The rotor of an 11 kV load switch is cast in epoxy and turns through 90° in a snap. This part is cast into its front end and links it to the spring mechanism. Distances count from the front face of the mechanism plate.

- A bronze bush, 25 mm bore, reaches from 12 mm behind to 14.85 mm in front. It alone must hold the rotor lengthwise, in both directions.
- A disc 8 mm thick starts at 15 mm in front and drives the rotor with about 48 N m, an estimate still to be tested. Its hole is cut to suit.
- A loose sleeve of 25 mm bore stands on the disc and ends at 117.3 mm. An M10 screw with a pointer under its head must clamp sleeve and disc.
- The resin starts 22 mm behind. Live metal begins at 199 mm behind and needs 120 mm to this earthed part.

Dry room, 150 a year.

Torque has to get in at the disc and out into resin, and the bush between them has to locate everything. I turn the stub from one bar of S355, 183 mm long, and zinc plate it.

The journal is 24.92 mm, which runs with 0.08 mm play. Behind the bush stands a 32 mm collar. In front, two flats 18 mm apart begin at 15 mm, and their shoulders stop the disc. Collar and disc each clear the bush by 0.15 mm, so the stub can shift 0.3 mm at most.

The flats also carry the torque. Counted only as an 18 mm round, the section sees 48,000 / 1,145 = 42 MPa.

The front end stops at 116 mm, 1.3 mm short of the sleeve, so the M10 screw presses on the sleeve and not on the stub.

In the resin it goes 45 mm deep, with flats on the last 30 mm to keep it from turning. That leaves 132 mm to live metal.

The flats run off its inner end, so with them alone only the resin's bond to the zinc would keep the rotor from sliding backward off the stub. I therefore turn a groove all round, 4 mm wide and 2 mm deep, from 28 to 32 mm behind. The resin fills it and locks the rotor on lengthwise; the 20.92 mm left there is still more than the 18 mm round counted above.

CAD program (CadQuery, mm):

```python
"""Drive stub."""

import math
import cadquery as cq

BOTH = (-1, 1)
PITCH = {3: 0.5, 4: 0.7, 5: 0.8, 6: 1, 8: 1.25, 10: 1.5, 12: 1.75, 16: 2, 22: 1.5, 25: 1.5}
CORE = {3: 2.5, 4: 3.3, 5: 4.2, 6: 5, 8: 6.8, 10: 8.5, 12: 10.2, 16: 14}
JOURNAL_D = 25
FLATS = 18
BUSH = (64, 8, 34, 12)
JOURNAL = JOURNAL_D - 0.08
END_PLAY = 0.15
COLLAR_D = 32
LEVER_THREAD = (10, 24)
DRIVE_STUB = (22, 67)
STUB_FLAT = 30
STUB_GROOVE = (28, 4, 2)  # how far behind the plate it starts, width, depth
DISC_Z = 15
LEVER_Z = 107
LEVER_T = 10
SHAFT_END = LEVER_Z + LEVER_T - 1


def core_depth(d, depth):
    return math.ceil(depth + 3 * PITCH[d])


def flats(z, across=FLATS):
    return (
        cq.Workplane("XY", origin=(0, 0, z[0]))
        .pushPoints([(0, s * 0.75 * across) for s in BOTH])
        .rect(2 * across, across / 2)
        .extrude(z[1] - z[0])
    )


def drive_end():
    """Journal, and front flats for the disc; z = 0 is the front face of the mechanism plate."""
    d, depth = LEVER_THREAD
    return (
        cq.Workplane("XY", origin=(0, 0, -DRIVE_STUB[1]))
        .circle(JOURNAL / 2)
        .extrude(SHAFT_END + DRIVE_STUB[1])
        .cut(flats((DISC_Z, SHAFT_END)))
        # Blind threads, with the core hole beyond them.
        .faces(">Z")
        .workplane(origin=(0, 0, SHAFT_END))
        .hole(d, depth)
        .faces(">Z")
        .workplane(origin=(0, 0, SHAFT_END))
        .hole(CORE[d], core_depth(d, depth))
    )


def make_drive_stub():
    collar = (
        cq.Workplane("XY", origin=(0, 0, -DRIVE_STUB[0]))
        .circle(COLLAR_D / 2)
        .extrude(DRIVE_STUB[0] - BUSH[3] - END_PLAY)
    )
    # The resin fills this groove and keeps the rotor from sliding off the stub.
    start, width, depth = STUB_GROOVE
    groove = (
        cq.Workplane("XY", origin=(0, 0, -start - width))
        .circle(COLLAR_D / 2)
        .circle(JOURNAL / 2 - depth)
        .extrude(width)
    )
    return drive_end().union(collar).cut(flats((-DRIVE_STUB[1], STUB_FLAT - DRIVE_STUB[1]))).cut(groove)


result = make_drive_stub()
```
